Please draw the outer grip of a hand-operated slicer. Datum: the end that butts against a 16 mm plastic collar.

The grip goes over a ribbed polypropylene core that measures 14.9 mm across and reaches 41 mm in. On the side facing the worktop, the core has two notches, 8.5 and 29.5 mm from the datum, each 0.85 mm deep with a 2.6 mm radius. Its ribs stand on both sides of each notch. At the far end a 16 mm stainless disc, 1 mm thick, is welded on before the core goes in.

The hand presses with up to 45 N about 35 mm from the datum, and may pull lengthwise with 50 N. The core's grip slackens in hot washing, and the handle must still stay on. The grip may be up to 90 mm long; keep it under 25 g, because a heavy handle tips the opened slicer over. Quantity: 50,000 a year.

Weight rules out a solid bar, so I use thin 304 stainless tube, 16 mm outside with a 0.6 mm wall. It is flush with the collar and the disc, and its 14.8 mm bore presses on the core with 0.1 mm of interference. At 71 mm long it weighs about 16 g and puts the middle of the grip where the hand presses.

Beyond the core 30 mm of tube stands free. Even with all 45 N at its tip the stress is 45 × 30 / 108 = 13 MPa, so the wall is set by welding, not by strength.

The tube is sawn square from stock and deburred. Once it sits on the core, two dimples 0.8 mm deep are pressed into its underside with a 2 mm radius punch, at 8.5 and 29.5 mm. They enter the core's notches and hold the tube when the press fit has relaxed. I estimate a holding force of 80 N, to be tested.

The model, in OpenSCAD:

```openscad
// Handle tube. As staked: two dimples on its underside, toward -x, lock it on the core.

$fn = 96;

TANG_L = 42;
HANDLE_D = 16;
HANDLE_L = 75;
COLLAR_L = 3;
TUBE_WALL = 0.6;
CAP_T = 1;
RIB_PITCH = 7;
RIB_T = 2;
TUBE_L = HANDLE_L - COLLAR_L - CAP_T;
BORE = HANDLE_D - 2 * TUBE_WALL;
CORE_L = TANG_L + RIB_T;
DIMPLE_R = 2;
DIMPLE_DEPTH = 0.8;
DIMPLE_GAPS = [1, 4];  // staked into the tube's underside, between ribs counted from the tip
DIMPLE_Y = DIMPLE_DEPTH - DIMPLE_R - HANDLE_D / 2;
DIMPLES = [for (n = DIMPLE_GAPS) CORE_L - RIB_T / 2 - (n + 0.5) * RIB_PITCH];
eps = 0.01;

module dimples(r) {
    for (x = DIMPLES)
        translate([DIMPLE_Y, 0, x - COLLAR_L])
            sphere(r = r);
}

module bore() {
    difference() {
        translate([0, 0, -eps])
            cylinder(d = BORE, h = TUBE_L + 2 * eps);
        dimples(DIMPLE_R + TUBE_WALL);
    }
}

module tube() {
    difference() {
        cylinder(d = HANDLE_D, h = TUBE_L);
        dimples(DIMPLE_R);
        bore();
    }
}

tube();
```
